- Backbone of a robot hand: ties four fingers and a thumb to the wrist. Datum: centre of the mounting face; x toward the thumb, y to the back, z to the fingertips.
- Finger blocks seat at y = 7. Their hinges lie at x/z 30.2/138.5, 6.8/145.5, −16.6/144 and −39.7/141, fanned 9, 2, −4 and −11 degrees. Each has M2.5 threads 24 and 42.5 mm below its hinge, in a spine 12 mm wide, which ends 46 mm below the hinge; from 22.8 mm below the hinge upward the block widens to 22.6 mm.
- Thumb bracket: 11.2 mm wide, also at y = 7, with M2.5 threads at 14.2/39.4 and −23/56.7.
- Two wrist posts, from x = −17.9 to −2.1 and from 2.1 to 10.4: front face y = 10, up to z = 45, M3 threads at z = 40 and x = −12.5, −5.5 and 5.5.
- Circuit board behind: 40 × 36 mm, centred at −9/80, M2 holes 34 × 30 mm apart.
- The back cover's inside is at y = 16.8 or more between x = −18 and 15, up to z = 99, and falls to 14.6 at the board's lower outer corner. Its two M2.5 screws go in at −23.2/105 and 15/105.
- Palm cover: held by an M2.5 standoff on the front at −33/91.
- Cables pass through at 0/34.5 and −31/80, in grommets 5.5 mm in diameter. Flat cables run over the back to the fingers.
- Load: 353 N along z, acting at y = −34.
- 150 a year.

The load acts about 43 mm in front of the plate, so bending decides: 353 N × 43 mm is 15 N m. I mill the frame from 7075, as one plate 3.8 mm thick between y = 6.2 and 10.

Each finger and the thumb bracket lie in a shallow seat 0.8 mm deep. The seats set the fan angles, while the pull along each finger is left to its two screws. The seats also thin the plate to 3 mm, and the thumb's seat crosses it just above the wrist, where it is narrowest. The moment is the same all the way from the fingers to the wrist.

Two ribs therefore run past that seat, 3.6 mm wide and 6 mm high, ending at least 0.8 mm inside the cover. The longer one continues beside the circuit board. Where only one rib is present the section modulus is about 85 mm³, which gives some 180 MPa.

Posts 1.5 mm high lift the board. The screws of the fingers and thumb all lie outside it, and are countersunk to keep the back flat for the cables. Back, ribs and holes are cut from one side, and the seats and the M3 countersinks from the other.

The model, in CadQuery:

```python
"""Palm frame."""

import math
import cadquery as cq

ROOT_R = 1.7  # inside corners left by the small cutter
BIG_ROOT_R = 3.3  # and by the large one, in the finger blocks
CLEARANCE = {1.6: 1.8, 2: 2.3, 2.5: 2.8, 3: 3.4}
SUNK_HEAD = {2: 4.5, 2.5: 5.6, 3: 6.7}  # ISO 10642
PALM_WAY = 5.5  # the largest plug, 5.9 x 2.6 x 1.2, lies along its lead and passes a hole of 3; the grommets are slit and go in after it
BLOCK_OUTER = 11.3
BLOCK_BOTTOM = -19.5
SPINE_HALF = 6
SPINE_END = -46
BLOCK_SCREWS = (-24, -42.5)
BLOCK_SCREW = 2.5
FINGERS = {"index": (30.2, 138.5, 9),  # x, z, fan
           "middle": (6.8, 145.5, 2),
           "ring": (-16.6, 144, -4),
           "little": (-39.7, 141, -11)}
THUMB_ROOT = (24.5, -15, 65)
SWING_LEAN = 25
SWING_BEARING = 3
SWING_FLANGE = 0.6
SWING_TOP = -21.4
SWING_GAP = 6.4
SWING_Z = SWING_TOP - SWING_BEARING - SWING_GAP / 2
BRACKET_SCREWS = (1.5, -39.5)
SHELL_SCREW = 2.5
HEEL_SCREW = (-33, 91)
BACK_SCREWS = ((-23.2, 105), (15, 105))
FRAME_FRONT, FRAME_BACK, FRAME_SEAT = 6.2, 10, 0.8
FRAME = ((-16, 32.5, 3), (16, 32.5, 3), (17, 44, 3), (20, 60, -5), (20, 82, -5), (28, 96, 3), (33, 108, 3), (33.5, 119, 3), (6, 125, 3), (-36, 121, 3), (-35, 88, 3), (-25.5, 58, 3))
FRAME_SCREWS = (-12.5, -5.5, 5.5)
FRAME_SCREW_Z = 40
FRAME_SCREW = 3
CABLE_WAY_Z = 34.5
FLEX_WAY = (-31, 80)
FRAME_RIBS, RIB_TOP = ((11.4, 15, 43, 99), (-17.4, -13.8, 46, 60.5)), 16  # carry the hanging load past the thumb bracket's seat
MAIN_BOARD_AT = (-9, 80)
BOARD_HOLES = (34, 30)
BOARD_POST = 1.5
BOARD_SCREW = 2
BRACKET_HALF = SWING_GAP / 2 + SWING_BEARING - SWING_FLANGE


def belt(at, *rounds):
    """The outline that runs anticlockwise round circles (u, v, radius); a negative radius is an inside corner."""
    spans = []
    for (u0, v0, r0), (u1, v1, r1) in zip(rounds, rounds[1:] + rounds[:1]):
        out = math.atan2(v1 - v0, u1 - u0) - math.acos((r0 - r1) / math.hypot(u1 - u0, v1 - v0))
        du, dv = math.cos(out), math.sin(out)
        spans.append(((u0 + r0 * du, v0 + r0 * dv), (u1 + r1 * du, v1 + r1 * dv)))
    outline = at.moveTo(*spans[0][0])
    for (_, b), (c, _) in zip(spans, spans[1:] + spans[:1]):
        outline = outline.lineTo(*b).tangentArcPoint(c, relative=False)
    return outline.close()


def window(at, u0, u1, v0, v1, depth, radius=0):
    """A block along +y on a rectangle between its edges, with round corners."""
    block = at.center((u0 + u1) / 2, (v0 + v1) / 2).rect(u1 - u0, v1 - v0).extrude(-depth)
    return block.edges("|Y").fillet(radius) if radius else block


def across(y):
    """The workplane in (x, z) at a height y."""
    return cq.Workplane("XZ", origin=(0, y, 0))


def on_frame(x, z, lean):
    a = math.radians(lean)
    return cq.Workplane(cq.Plane(origin=(x, 0, z), xDir=(math.cos(a), 0, -math.sin(a)), normal=(0, -1, 0)))


def digit_screws():
    thumb = on_frame(THUMB_ROOT[0], THUMB_ROOT[2], SWING_LEAN).plane
    spots = [on_frame(*finger).plane.toWorldCoords((0, z)) for finger in FINGERS.values() for z in BLOCK_SCREWS]
    spots += [thumb.toWorldCoords((x, SWING_Z)) for x in BRACKET_SCREWS]
    return [(p.x, p.z) for p in spots]


seat, thick = FRAME_FRONT + FRAME_SEAT, FRAME_BACK - FRAME_FRONT
frame = belt(across(FRAME_FRONT), *FRAME).extrude(-thick)
for rib in FRAME_RIBS:
    frame = frame.union(window(across(FRAME_BACK), *rib, RIB_TOP - FRAME_BACK, 1))

# posts for the main board; those beside the long rib run into it
board_holes = [(MAIN_BOARD_AT[0] + i * BOARD_HOLES[0] / 2, MAIN_BOARD_AT[1] + j * BOARD_HOLES[1] / 2) for i in (-1, 1) for j in (-1, 1)]
for x, z in board_holes:
    if x > 0:
        end = FRAME_RIBS[0][0] + 1
        post = across(FRAME_BACK).center((x + end) / 2, z).slot2D(end - x + 4.6, 4.6)
    else:
        post = across(FRAME_BACK).center(x, z).circle(2.3)
    frame = frame.union(post.extrude(-BOARD_POST))

# seats for the fingers and the thumb bracket
for finger in FINGERS.values():
    frame = frame.cut(window(on_frame(*finger), -SPINE_HALF - 0.05, SPINE_HALF + 0.05, SPINE_END - 2, 0, seat, ROOT_R))
    frame = frame.cut(window(on_frame(*finger), -BLOCK_OUTER - 3, BLOCK_OUTER + 3, BLOCK_BOTTOM - BIG_ROOT_R - 0.2, 0, seat, ROOT_R))
frame = frame.cut(window(on_frame(THUMB_ROOT[0], THUMB_ROOT[2], SWING_LEAN), -70, 30, SWING_Z - BRACKET_HALF - 0.05, SWING_Z + BRACKET_HALF + 0.05, seat))

# cable ways and tapped holes
for spots, d in (([(0, CABLE_WAY_Z), FLEX_WAY], PALM_WAY), (board_holes, BOARD_SCREW), ([*BACK_SCREWS, HEEL_SCREW], SHELL_SCREW)):
    frame = frame.cut(across(0).pushPoints(spots).circle(d / 2).extrude(-2 * RIB_TOP))

# countersunk screws: the digits' from the back, the frame's own from the front
frame = (
    frame.copyWorkplane(cq.Workplane("ZX", origin=(0, FRAME_BACK, 0)))
    .pushPoints([(z, x) for x, z in digit_screws()])
    .cskHole(CLEARANCE[BLOCK_SCREW], SUNK_HEAD[BLOCK_SCREW], 90)
)
frame = (
    frame.copyWorkplane(across(FRAME_FRONT))
    .pushPoints([(x, FRAME_SCREW_Z) for x in FRAME_SCREWS])
    .cskHole(CLEARANCE[FRAME_SCREW], SUNK_HEAD[FRAME_SCREW] + 2 * FRAME_SEAT, 90)
)

result = frame
```
